This is the hinge pin of a driven prosthetic thumb, and both its ends are in plain view. Measured from the thumb's middle plane, it passes through these on each side:

- the thumb's metal bone, from 0 to 3.8 mm, with a 3.00 mm reamed hole;
- a bronze bush in the swivel block, from 3.9 to 5.7 mm, with a 3.03 mm bore;
- the thumb's plastic ear, from 8.3 to 10.3 mm, with a 3.2 mm hole and a recess 5.8 mm wide and at most 0.3 mm deep for whatever holds the pin.

The thumb turns 60° and the pin may turn with it. The greatest force between bone and block is 370 N. The pin must come out with a screwdriver, so that a clinic can take the thumb off. It meets sweat. We build 200 a year.

A headed pin, closed by a screw at the far end, comes out from one side with a screwdriver. The shank slides in the bone, so a pin with a smooth head turns with the screw. The head therefore has a slot right across, 0.8 mm wide and 0.5 mm deep, for a second screwdriver to hold it. The shank is 2.99 mm, which slides into the bone's hole and leaves 0.04 mm in the bushes. It is 20.6 mm long under the head, the distance between the two ear seats. The washer then meets pin and plastic together, and tightening the screw doesn't squeeze the ears.

The head is 5.5 mm across, to fit the recess, and 1 mm thick, so it stands at least 0.7 mm proud of the ear. The other end is tapped M1.6 with 4.4 mm of thread.

Each bush takes 185 N. With the load spread evenly along the bone, the bending at the middle is 185 x 2.9 = 537 N mm, or 205 MPa. That is close to what annealed 303 bears, so I would order cold-drawn bar. Sweat pits 303 even when it is passivated, because of the sulphur in it, so the bar should be 316, passivated after machining.

The pin is tapped and turned from the bar, and its head is faced in a second chucking and then slotted.

CAD program (OpenSCAD, mm):

```openscad
// Thumb pin, along z: z = 0 is under the head, 10.3 mm from the thumb's middle plane, and the shank runs toward -z.

$fn = 96;

PRESS = 0.01;  // the pin is turned this much under the bone's 3 mm hole, so that it slides in
LEAD_IN = 0.3;
COARSE = 0.35;  // pitch of the M1.6 thread
JOINT_PIN = 3;
THUMB_PIN_SPAN = 20.6;
THUMB_HEAD = [5.5, 1];
THUMB_SLOT = [0.8, 0.5];  // width and depth: a second screwdriver holds the pin while its screw is turned

// A blind tapped hole from z = 0 up, with the drill and its depth under the thread.
module tapped_hole(d, depth, pitch) {
    drill = d - pitch;
    drill_depth = depth + 2 * pitch;
    rotate_extrude()
        polygon([
            [0, -0.6],
            [d / 2, -0.6],
            [d / 2, depth],
            [drill / 2, depth],
            [drill / 2, drill_depth],
            [0, drill_depth + 0.3 * drill]
        ]);
}

THUMB_PIN_HALF = (JOINT_PIN - PRESS) / 2;
THUMB_PIN_OUTSIDE = [
    [THUMB_PIN_HALF - 0.15, -THUMB_PIN_SPAN],
    [THUMB_PIN_HALF, LEAD_IN - THUMB_PIN_SPAN],
    [THUMB_PIN_HALF, 0],
    [THUMB_HEAD[0] / 2, 0],
    [THUMB_HEAD[0] / 2, THUMB_HEAD[1] - LEAD_IN],
    [THUMB_HEAD[0] / 2 - LEAD_IN, THUMB_HEAD[1]]
];

module pin() {
    difference() {
        rotate_extrude()
            polygon(concat([[0, -THUMB_PIN_SPAN]], THUMB_PIN_OUTSIDE, [[0, THUMB_HEAD[1]]]));
        translate([0, 0, -THUMB_PIN_SPAN])
            tapped_hole(1.6, 4.4, COARSE);
        translate([0, 0, THUMB_HEAD[1]])
            cube([2 * THUMB_HEAD[0], THUMB_SLOT[0], 2 * THUMB_SLOT[1]], center = true);
    }
}

pin();
```
